The right drive wheel of a patrol robot needs a cover that closes the opening in its side panel. Datum: robot's middle plane (y), z above the ground, x from the axle, which is at z=160.

- Side panel: ASA, outer face at y=281, wheel opening 174 in radius about the axle; below the axle's level it runs straight down, 348 wide and open at the bottom. The panel is free to grow on the steel chassis from the point x=0, z=106.5.
- Upper fixing points in the panel: M5 threads on a radius of 194, at 56, 66, 114 and 124 degrees above the rearward horizontal.
- Lower fixing points on the steel chassis: 6 mm shoulders at x=±186.5, z=106.5.
- Tyre: 320 across, outer face at y=272, moving 55 up and down.
- Nothing may reach beyond y=330 or below z=65.
- Sun may warm it 50 K above assembly; water and grit from the wheel.
- Removable with a hex key. 200 a year.

A shallow dish does the job, and vacuum forming makes it from one simple tool. ASA of 3 mm stands the sun and expands with the panel, so the four upper holes can be plain 5.5 ones.

The lower points stand on steel. Over 186.5 mm and 50 K the plastic moves 186.5 × 50 × 83e-6 = 0.8 mm against it, so those two holes are slots with 1 mm of travel either way, 6.3 wide for the 6 mm shoulders. They need no travel in height: the panel grows from their level and takes the cover's upper holes along.

The flange is 203 in radius and overlaps the wheel opening by 29 down to the axle's level; below that the overlap shrinks, to 11 at the lower edge. It is cut off level at z=76. From it the rim slopes in at 50 degrees, which releases it from the tool, to a face at y=300 whose inside is at least 22 from the tyre. Each screw stands in a notch in the rim, where its head has a flat seat. The face carries a sunk field 3 deep and a C-shaped bead.

The model, in CadQuery:

```python
"""Right wheel cover."""

import math
import cadquery as cq

CLEAR = {2.5: 2.9, 3: 3.4, 4: 4.5, 5: 5.5, 6: 6.6, 8: 9}  # clearance holes
AXLE_Z = 160
WALL = 3  # formed covers
FULL = 0.1
FORMED_R = 5
PANEL_S = 281
SEAT_S = PANEL_S + FULL
PANEL_SLOT = 6.3
SKIRT_FLOAT = 1
COVER_S, COVER_R, COVER_FLANGE_R, COVER_SLOPE, COVER_Z = 300, 185, 203, 50, 76
COVER_SCREW_R, COVER_TOP_ANGLES, COVER_FOOT_ANGLES = 194, (56, 66, 114, 124), (196, 344)
EMBOSS_R, EMBOSS_DEEP = 60, 3
BEAD_R, BEAD_W, BEAD_DEEP, BEAD_SPAN = 80, 3, 1.2, 200  # the C round the emboss's nose


def sin(a):
    return math.sin(math.radians(a))


def cos(a):
    return math.cos(math.radians(a))


def tan(a):
    return math.tan(math.radians(a))


def outward(x, s, z):
    """A workplane on the left side that faces away from the middle."""
    return cq.Workplane("XZ", origin=(x, -s, z))


def round_axle(r, angle):
    return r * cos(angle), AXLE_Z + r * sin(angle)


COVER_TOP, COVER_FOOT = ([round_axle(COVER_SCREW_R, a) for a in angles] for angles in (COVER_TOP_ANGLES, COVER_FOOT_ANGLES))
COVER_SCREWS = COVER_TOP + COVER_FOOT


def frustum(shape, x, z, level, slope, reach, inset=0, rounding=0):
    """A pad (reach < 0) or the room of a hollow (reach > 0) with its flat end at level, as it is inset under the skin. shape(plane, grow) draws the outline."""
    sense = math.copysign(1, reach)
    grow = sense * inset * tan(slope / 2)
    flat = shape(outward(x, level - inset, z), grow)
    part = shape(flat.workplane(offset=reach), grow + abs(reach) / tan(slope)).loft(ruled=True)
    if rounding:
        part = part.faces("<Y" if reach < 0 else ">Y").edges().fillet(rounding + sense * inset)
    return part


def oval(a):
    def shape(plane, grow):
        return plane.circle(a + grow)
    return shape


def slot(length, width):
    def shape(plane, grow):
        return plane.slot2D(length + 2 * grow, width + 2 * grow)
    return shape


def bead(plane, grow):
    half = BEAD_W / 2 + grow
    start, end = 180 - BEAD_SPAN / 2, 180 + BEAD_SPAN / 2

    def polar(r, a):
        return r * cos(a), r * sin(a)

    start_tip = (BEAD_R * cos(start) + half * sin(start), BEAD_R * sin(start) - half * cos(start))
    end_tip = (BEAD_R * cos(end) - half * sin(end), BEAD_R * sin(end) + half * cos(end))
    return (
        plane.moveTo(*polar(BEAD_R + half, start))
        .threePointArc(polar(BEAD_R + half, 180), polar(BEAD_R + half, end))
        .threePointArc(end_tip, polar(BEAD_R - half, end))
        .threePointArc(polar(BEAD_R - half, 180), polar(BEAD_R - half, start))
        .threePointArc(start_tip, polar(BEAD_R + half, start))
        .close()
    )


def cover_body(inset=0):
    flange = SEAT_S + WALL
    notch_r, notch_slope = 5.5, 62
    part = frustum(oval(COVER_R), 0, AXLE_Z, COVER_S, COVER_SLOPE, flange - COVER_S - 6, inset, FORMED_R)
    for x, z in COVER_SCREWS:  # a notch in the rim for each screw

        def on_notch_rim(edge):
            """Whether the edge lies on the notch's sloping wall, above its floor."""
            middle = edge.positionAt(0.5)
            height = -middle.y - (flange - inset)
            wall_r = notch_r + inset * tan(notch_slope / 2) + height / tan(notch_slope)
            off = math.hypot(middle.x - x, middle.z - z) - wall_r
            return height > 0.01 and abs(off) < 0.01 and edge.geomType() != "LINE"

        part = part.cut(frustum(oval(notch_r), x, z, flange, notch_slope, 18, inset))
        part = part.edges().filter(on_notch_rim).fillet(WALL + 1 - inset)
    emboss = frustum(slot(300 + 2 * EMBOSS_R, 2 * EMBOSS_R), 150, AXLE_Z, COVER_S - EMBOSS_DEEP, 16, EMBOSS_DEEP + 1, inset, 2)
    groove = frustum(bead, 0, AXLE_Z, COVER_S - BEAD_DEEP, 16, BEAD_DEEP + 0.5, inset)
    rim = outward(0, flange - inset, AXLE_Z).circle(COVER_FLANGE_R + 10).extrude(-10)
    return part.cut(emboss).cut(groove).union(rim)


def cover_outline(plane):
    half = math.sqrt(COVER_FLANGE_R**2 - (AXLE_Z - COVER_Z) ** 2)
    return (
        plane.moveTo(-half, COVER_Z)
        .threePointArc((0, AXLE_Z + COVER_FLANGE_R), (half, COVER_Z))
        .close()
    )


def make_left_wheel_cover():
    holes = (
        outward(0, PANEL_S - 1, 0)
        .pushPoints(COVER_TOP)
        .circle(CLEAR[5] / 2)
        .pushPoints(COVER_FOOT)
        .slot2D(2 * SKIRT_FLOAT + PANEL_SLOT, PANEL_SLOT)
        .extrude(WALL + 1.5)
    )
    return (
        cover_body()
        .cut(cover_body(WALL))
        .intersect(cover_outline(outward(0, PANEL_S - 1, 0)).extrude(30))
        .cut(holes)
    )


left = make_left_wheel_cover()

result = left.mirror("XZ")
```
